This is the bone between knuckle and middle joint of a prosthetic hand's middle finger. Ten are needed a year, for dry indoor use. Datum: the knuckle axis.

- The middle joint is parallel to it, 57 mm away. Both joints turn on 2.5 mm pins, 14.8 mm long, fixed in this part; the mating tongues are 9.4 mm wide, and the bronze sleeves in them are 9.7 mm long and stand out equally on both sides.
- A third 2.5 mm pin, for the drive rod, lies 6 mm from the knuckle axis, 43° from the finger's line toward the palm.
- Two 0.6 mm steel plates join these two knuckle-end pins. Each is a triangle through both pins and a point 19 mm up the finger, widened by 2.3 mm all round.
- A bar 4 mm wide runs from behind the knuckle to the palm side of the middle joint.
- The bar's 2 mm knuckle pin is pressed in from the little-finger side once the finger is hung. It then lies 4.8 mm behind and 1.3 mm below the axis.
- Fingertip load: 20 N, 54 mm past the middle joint.
- Neighbouring fingers are at 19 mm pitch.

The bar must cross from back to palm inside the finger, so the segment is a channel open to the palm. It is 8 mm wide, with a 2 mm back wall, in a body 15 mm wide that leaves 4 mm to a like neighbour.

Each end is a fork with 10 mm between its cheeks, which gives the 9.4 mm tongues 0.3 mm a side, and their 9.7 mm sleeves, which touch first, 0.15 mm. At the knuckle the steel plates lie in beds sunk 0.6 mm into the cheeks, flush with the fork, with 0.1 mm round their edge for epoxy. That leaves 1.9 mm of plastic outside them. The plates take the rod's force; the print takes the bending and the load of the middle joint.

Ten a year pays for no mould, so it is printed in ABS. It lies on its back, so the channel opens upward. Printed holes are too rough for pins, so the three cross holes are reamed to 2.48 mm for a press fit. A 2.6 mm hole in one cheek lets the bar's pin through.

The part in CadQuery (millimetres):

```python
"""Middle first segment."""

import math
import cadquery as cq

GAP = 0.3  # between printed faces that move

FIRST = 57  # knuckle to middle joint
FLEX = 55  # at the knuckle
FINGER_W = 15
FINGER_BACK = 7.8
TONGUE_W, CHANNEL_W, CHANNEL_X = 9.4, 8, 5.8
KNUCKLE_NOTCH, MIDDLE_NOTCH = 10.5, 11
HINGE_PIN = 2.5
LINK_PIN = 2
FORK_T = 0.6
FORK_EYE = 2.3
FORK_TAIL = (0, 19)
GLUE = 0.1
TIGHT = 0.02  # pins and plugs over their holes in plastic
LEAD_IN = 0.3
BASE_R, BASE_A = 5, -50
ROCKER_R = 6
ROCKER_A = 43
FAR = 150


def polar(r, angle, centre=(0, 0)):
    """The point (x, z) at r from centre, turned by angle from +z toward the palm."""
    return centre[0] - r * math.sin(math.radians(angle)), centre[1] + r * math.cos(math.radians(angle))


def section(z, x0, x1, y0, y1, mid, front, back0, back1, steps=16):
    """A closed outline at height z. Fullness 2 is an ellipse, 6 nearly square."""
    y, half, edges = (y0 + y1) / 2, (y1 - y0) / 2, []
    for depth, powers in ((x0 - mid, (front, front)), (x1 - mid, (back0, back1))):
        turns = [(k * math.pi / 400, powers[k > 200]) for k in range(401)]
        fine = [cq.Vector(mid + depth * round(math.sin(t), 12) ** (2 / n), y - half * math.copysign(abs(math.cos(t)) ** (2 / n), math.cos(t)), z) for t, n in turns]
        run = [0]
        for a, b in zip(fine, fine[1:]):
            run.append(run[-1] + (b - a).Length)
        points, i = [fine[0]], 0
        for k in range(1, steps):
            s = run[-1] * k / steps
            while run[i + 1] <= s:
                i += 1
            points.append(fine[i] + (fine[i + 1] - fine[i]) * ((s - run[i]) / (run[i + 1] - run[i])))
        points.append(fine[-1])
        ways = [cq.Vector(way * math.copysign(run[-1] / steps, depth), 0, 0) for way in (1, -1)]
        edges.append(cq.Edge.makeSpline(points, tangents=ways, parameters=list(range(steps + 1)), scale=False))
    return cq.Wire.assembleEdges(edges)


def closed(row, depth, kind):
    """Rows that close an end over depth: a "dome", a "barrel" about y, or "flat" with a rounded edge."""
    z, x0, x1, y0, y1, mid, *fullness = row
    rows = []
    for f in (0.15, 0.3, 0.45, 0.6, 0.72, 0.83, 0.91, 0.97, 1):
        fx, fy, edge = {"dome": (f, f, 0), "barrel": (f, 1, 0), "flat": (1, 1, abs(depth) * (1 - f))}[kind]
        rows.append((z + depth * (1 - math.sqrt(1 - f * f)), mid + (x0 - mid) * fx + edge, mid + (x1 - mid) * fx - edge, y0 * fy + edge, y1 * fy - edge, mid, *fullness))
    return rows


def even(rows, count):
    """Rows at even steps, on curves that pass through the given ones without overshoot."""
    steps = [math.hypot(b[0] - a[0], max(abs(v - u) for u, v in zip(a[1:5], b[1:5]))) for a, b in zip(rows, rows[1:])]
    rates = [[(v - u) / h for u, v in zip(a, b)] for a, b, h in zip(rows, rows[1:], steps)]
    slopes = [rates[0], *([2 * p * q / (p + q) if p * q > 0 else 0 for p, q in zip(a, b)] for a, b in zip(rates, rates[1:])), rates[-1]]
    out = []
    for i in range(count):
        s, k = i * sum(steps) / (count - 1), 0
        while k < len(steps) - 1 and s > steps[k]:
            s, k = s - steps[k], k + 1
        t, h = s / steps[k], steps[k]
        out.append([(1 + 2 * t) * (1 - t) ** 2 * a + t * (1 - t) ** 2 * h * p + t * t * (3 - 2 * t) * b + t * t * (t - 1) * h * q for a, b, p, q in zip(rows[k], rows[k + 1], slopes[k], slopes[k + 1])])
    return out


def digit(rows, start, end):
    """A smooth finger or thumb through rows (z, x0, x1, half width, fullness of the palm side[, of the back]), closed at both ends."""
    rows = [(z, x0, x1, -w, w, (x0 + x1) / 2, n[0], n[-1], n[-1]) for z, x0, x1, w, *n in rows]
    rows = closed(rows[0], *start) + rows[1:-1] + closed(rows[-1], -end[0], end[1])[::-1]
    return cq.Workplane(obj=cq.Solid.makeLoft([section(*row, steps=12) for row in even(rows, 44)]))


def block(x0, x1, y0, y1, z0, z1):
    return cq.Workplane("XY").box(x1 - x0, y1 - y0, z1 - z0, centered=False).translate((x0, y0, z0))


def rod_y(at, d, y0, y1):
    return cq.Workplane("XZ", origin=(at[0], y0, at[1])).circle(d / 2).extrude(y0 - y1)


def bore_y(at, d, width):
    """A bore across a piece of that width, with a lead-in at the far side, where its pin goes in."""
    mouth = cq.Solid.makeCone(d / 2, d / 2 + LEAD_IN + 0.5, LEAD_IN + 0.5, cq.Vector(at[0], width / 2 - LEAD_IN, at[1]), cq.Vector(0, 1, 0))
    return rod_y(at, d, -width / 2 - 1, width / 2 - LEAD_IN).union(cq.Workplane(obj=mouth))


w, fork = FINGER_W / 2, TONGUE_W / 2 + GAP
rows = [(z, x0, FINGER_BACK, w, *fullness) for z, x0, *fullness in
        ((-7.6, -7.3, 6, 5), (6, -7.3, 6, 4.2), (17, -5.2, 5, 3.1), (FIRST - 20, -5, 5, 3.1), (FIRST - 6, -5.9, 5, 4.2), (FIRST + 7, -6.2, 5, 5))]

# channel for the bar
channel = (
    cq.Workplane("XY")
    .box(20, CHANNEL_W, FIRST, centered=(True, True, False))
    .edges("|Z")
    .fillet(2)
    .translate((CHANNEL_X - 10, 0, 0))
)

# beds of the fork plates
beds = (
    cq.Workplane("XZ")
    .polyline([(0, 0), FORK_TAIL, polar(ROCKER_R, ROCKER_A)])
    .close()
    .offset2D(FORK_EYE + GLUE)
    .extrude(fork + FORK_T, both=True)
)

part = (
    digit(rows, (7.6, "barrel"), (7, "barrel"))
    .cut(channel)
    .cut(block(-20, 20, -fork, fork, -20, KNUCKLE_NOTCH))
    .cut(block(-20, 20, -fork, fork, FIRST - MIDDLE_NOTCH, FAR))
    .cut(beds)
)
for at in ((0, 0), (0, FIRST), polar(ROCKER_R, ROCKER_A)):
    part = part.cut(bore_y(at, HINGE_PIN - TIGHT, FINGER_W))
part = part.cut(rod_y(polar(BASE_R, BASE_A - FLEX), LINK_PIN + 2 * GAP, 0, FINGER_W))  # to press in the bar's pin

result = part
```
